Inside a pump's valve block a spring-loaded piston slides in and out. Design the cap that closes its hole, holds the spring and ends the stroke.

Take the block's outer face as zero.

- Hole: M12 x 1, threaded 15.5 mm deep.
- Piston collar: 8 mm across and 2 thick; at rest its outer side is 15 mm deep. It must stop after 5.5 mm.
- Spring: 6.4 mm outside, stands on the collar, and must be 20 mm long at rest.
- Next to it: a plug 14 mm across, its centre 19 mm away.

Oil at 30 bar drives the 6 mm piston against the stop with 85 N. The spring's space must stay open to the tank, in which the block hangs. 1,500 a year.

The spring needs 20 mm from a collar that lies 15 mm deep, so its floor must stand 5 mm outside the block. That makes the cap a hollow screw with a tall head.

I turn it from hexagon bar of 11SMnPb30, which cuts quickly, and zinc-plate it. The head is 17 mm across flats and 11 high. Its corners stay 2 mm clear of the neighbouring plug.

The shank is M12 x 1 and 14 mm long. An 8.5 mm mouth lets the collar in, and narrows to 7 mm at a depth of 9.5. That shoulder stops the collar after 5.5 mm and takes the 85 N. The 7 mm bore guides the spring down to its floor.

A 2.5 mm hole through the head opens the spring's space to the tank, so trapped oil cannot block the piston. The cap therefore needs no seal. A relief 2 mm wide under the head lets the thread run out and the head seat flat.

CAD program (build123d, mm):

```python
"""Valve cap."""

from build123d import *

M12_FINE = (12, 1)
THREAD_LEAD = 0.7
BLOCK_X = (-36, 36)
COLLAR_X = 19
STROKE = 5.5
CHANNEL_D = 2.5
PISTON_COLLAR = (8, 2)
CAP_AF = 17
CAP_HEAD = 11
CAP_SHANK = 14
CAP_RELIEF_D = 10.5
CAP_MOUTH = 8.5
CAP_BORE = 7
RELIEF_W = 2
CAP_CROWN = [(8, CAP_HEAD), (10.5, CAP_HEAD - 1.5)]
VENT_SPRING = {"wire": 0.6, "outer": 6.4, "active_coils": 8, "free_length": 25, "fitted_length": 20}  # 1.5 to 3.1 bar on the piston
UP, CUT = (Align.CENTER, Align.CENTER, Align.MIN), Mode.SUBTRACT


def rod(d, z0, z1, mode=Mode.ADD):
    with Locations((0, 0, z0)):
        Cylinder(d / 2, z1 - z0, align=UP, mode=mode)


def hexagon(flats, z0, z1, mode=Mode.ADD, plane=Plane.XY):
    with BuildSketch(plane.offset(z0)) as outline:
        RegularPolygon(flats / 2, 6, major_radius=False)
    extrude(outline.sketch, z1 - z0, mode=mode)


def revolved(*points, mode=Mode.ADD):
    """A body of revolution about z, through points (radius, z)."""
    with BuildSketch(Plane.XZ) as half:
        Polygon(*points, align=None)
    revolve(half.sketch, Axis.Z, mode=mode)


CAP_STOP = COLLAR_X + PISTON_COLLAR[1] + STROKE - BLOCK_X[1]
CAP_FLOOR = CAP_STOP - STROKE + VENT_SPRING["fitted_length"]

with BuildPart() as cap:
    hexagon(CAP_AF, 0, CAP_HEAD)
    revolved((0, 0), (CAP_CROWN[1][0], 0), *reversed(CAP_CROWN), (0, CAP_HEAD), mode=Mode.INTERSECT)
    rod(M12_FINE[0], -CAP_SHANK, -RELIEF_W)
    chamfer(cap.edges().sort_by(Axis.Z)[0], THREAD_LEAD)
    rod(CAP_RELIEF_D, -RELIEF_W, 0)
    rod(CAP_MOUTH, -CAP_SHANK, CAP_STOP, CUT)
    rod(CAP_BORE, CAP_STOP, CAP_FLOOR, CUT)
    Hole(CHANNEL_D / 2)

result = cap.part
```
